Filament of 1.75 mm must arrive cold and melt only at the end. Design the tube that guides it into the heater and keeps the heat down there.

Measure from the lower end, which seals on the nozzle:

- 0 to 6 mm: threaded M6 x 1 into a heater block at 290 °C, which has a 40 W heater
- 8 to 38 mm: in the 7 mm bore of a finned heat sink at about 70 °C
- 39 to 49 mm: in a 7 mm socket of the feeder, held by an M3 set screw at 41.8 mm; the feeder's brass filament guide reaches down to 48.5 mm in it, and the upper end meets the guide there

A PTFE liner, 4 mm outside, 2 mm inside and 32 mm long, must sit flush with the upper end and stay out of the hot zone.

The nozzle's tip is 12.5 mm below the datum, and a curled print may push it sideways with 20 N. After a crash this is the piece we would rather replace. Yearly quantity is 300.

Heat has to be throttled between the block and the sink, so I want a poor conductor and a thin section there. Stainless 303 conducts about a tenth as well as aluminium, and turns cleanly.

The neck is 3 mm across and 3 mm long with a 2 mm bore, which leaves 3.9 mm² of metal. Across 220 K it passes 16 x 3.9e-6 / 0.003 x 220 = 4.6 W. At the full 6 mm it would pass over six times that, most of the heater's power.

Strength sets the lower limit. A 20 N push, 21.5 mm from the neck's upper end, gives 430 Nmm on 2.13 mm³, or about 200 MPa. Annealed 303 yields at about 240 MPa when cool, which leaves little reserve. The neck's lower end sees less, 370 Nmm or 174 MPa, but at 290 °C annealed 303 yields at only about 150 MPa, and the push would bend it. So the bar must be ordered cold-drawn, with a yield of at least 400 MPa, of which well over half is left at 290 °C. The neck is still by far the weakest section, so a crash bends it and spares the rest.

The shank is 6.98 mm across and fits both bores. A 4.1 mm counterbore, 32 mm deep, takes the liner and stops 7.5 mm above the neck. A milled flat, 0.4 mm deep and 7 mm long, gives the set screw its seat and some room for setting height.

The part in CadQuery (millimetres):

```python
"""Heat break."""

import cadquery as cq

FEED_Z = 647
GUIDE_SPAN = (4, 16)
BREAK_SET_AT = 22.7
HEATER_SIZE = (20, 21, 12)
HEATER_UNDER = 576.5
BREAK, BREAK_NECK, BREAK_THREAD, BREAK_BORE, BREAK_FLAT, LINER = 7, (3, 3), 6, 2, (0.4, 7), (4, 32)
BREAK_TOP = FEED_Z - GUIDE_SPAN[1]
BREAK_UNDER = HEATER_UNDER + HEATER_SIZE[2] - BREAK_THREAD


def make_heat_break():
    """z = 0 meets the nozzle: M6 thread, thin neck, and the cold shank with its liner and a flat for the feeder's set screw."""
    top, neck_top, r = BREAK_TOP - BREAK_UNDER, BREAK_THREAD + BREAK_NECK[1], (BREAK - 0.02) / 2
    flat = (
        cq.Workplane("XZ", origin=(0, BREAK_FLAT[0] - BREAK / 2, FEED_Z - BREAK_SET_AT - BREAK_UNDER))
        .rect(2 * r, BREAK_FLAT[1])
        .extrude(BREAK)
    )
    return (
        cq.Workplane("XZ")
        .polyline([
            (0, 0),
            (2.4, 0),
            (3, 0.6),
            (3, BREAK_THREAD),
            (BREAK_NECK[0] / 2, BREAK_THREAD),
            (BREAK_NECK[0] / 2, neck_top),
            (r, neck_top),
            (r, top - 0.3),
            (r - 0.3, top),
            (0, top),
        ])
        .close()
        .revolve(360, (0, 0, 0), (0, 1, 0))
        .faces(">Z").workplane().hole(BREAK_BORE)
        .faces(">Z").workplane().hole(LINER[0] + 0.1, LINER[1])
        .cut(flat)
    )


result = make_heat_break()
```
